A signal cable leaves a motor's plastic cap through a round hole, and the gap must be sealed to IP65.

- Cable: 7.2 mm, round sheath.
- Hole: 9.6 mm, 4.86 mm from the inner face to the end of an outer collar 13.3 mm across.
- Inside, a flat 12.5 mm across and 1.5 mm deep is free round the hole. The two posts of the cable's clamp stand 2.4 mm from that face and 8.4 mm apart, so no thumb reaches the hole from there.
- It goes in from the outside by hand, before the cable, and must stay put while the cable is threaded.
- A separate clamp takes all pull on the cable; the seal bears only its own squeeze.
- The motor's body reaches 95 °C for long periods.
- 20,000 a year.

Since a clamp holds the cable, this piece only has to seal and stay in place. Long service at 95 °C decides the material: FKM keeps its spring there, where common nitrile slowly hardens. It is transfer moulded.

The bore is the cable's own 7.2 mm. The neck is 10.2 mm in a 9.6 mm hole, so a wall of 1.5 mm is squeezed by 0.3 mm, a fifth, against both hole and sheath. The neck is as long as the hole, 4.86 mm, and seals along all of it.

A flange outside, 12 mm across and 1 mm thick, stops it from being pushed through as the cable is threaded. Inside, an 11 mm lip overlaps the hole by 0.7 mm a side and keeps it from coming back out. The lip tapers to 9.2 mm at its end, less than the hole, so that end goes in first. With the flange inside, the blunt 12 mm end would have to lead through the 9.6 mm hole, 1.2 mm too wide on each side. A thumb starts the lip from outside and pushes it home, the flange stops on the 13.3 mm collar, and the lip, 1 mm high, opens out in the 1.5 mm that is free inside. The mould parts at the flange, and the soft lip strips out of the cavity without a slide.

The part in CadQuery (millimetres):

```python
"""Encoder grommet."""

import math
import cadquery as cq

FRAME = 40
HALF = FRAME / 2
CAP_GASKET_AT = 107
GASKET_GAP = 0.8
CAP_AT = CAP_GASKET_AT + GASKET_GAP
SKIN_DRAFT = 0.5  # degrees, along the body
CAP_WALL = 1.7
ENCODER_CABLE_AT = 126
ENCODER_CABLE_D = 7.2
CAP_COLLAR_H = 3
CAP_HOLE_D = 9.6
GROMMET_FLANGE_D, GROMMET_LIP_D, GROMMET_FLANGE_T = 12, 11, 1
GROMMET_SQUEEZE = 0.3  # a fifth of a grommet's wall


def lean(height, angle):
    """How far a drafted wall moves over its height."""
    return height * math.tan(math.radians(angle))


CAP_CABLE = ENCODER_CABLE_AT - CAP_AT
GROMMET_SEAT = HALF - CAP_WALL - lean(CAP_CABLE, SKIN_DRAFT)  # the cap's ceiling under the collar

neck, t = HALF + CAP_COLLAR_H - GROMMET_SEAT, GROMMET_FLANGE_T
bore_r, neck_r = ENCODER_CABLE_D / 2, CAP_HOLE_D / 2 + GROMMET_SQUEEZE
grommet = (
    cq.Workplane("XZ")
    .polyline([
        (bore_r, -t), (CAP_HOLE_D / 2 - 0.2, -t), (GROMMET_LIP_D / 2, -0.4), (GROMMET_LIP_D / 2, 0), (neck_r, 0),  # lip, inside the cap; it goes in first
        (neck_r, neck), (GROMMET_FLANGE_D / 2, neck), (GROMMET_FLANGE_D / 2, neck + t), (bore_r, neck + t)])  # flange, on the collar
    .close()
    .revolve(360, (0, 0, 0), (0, 1, 0))
)

result = grommet
```
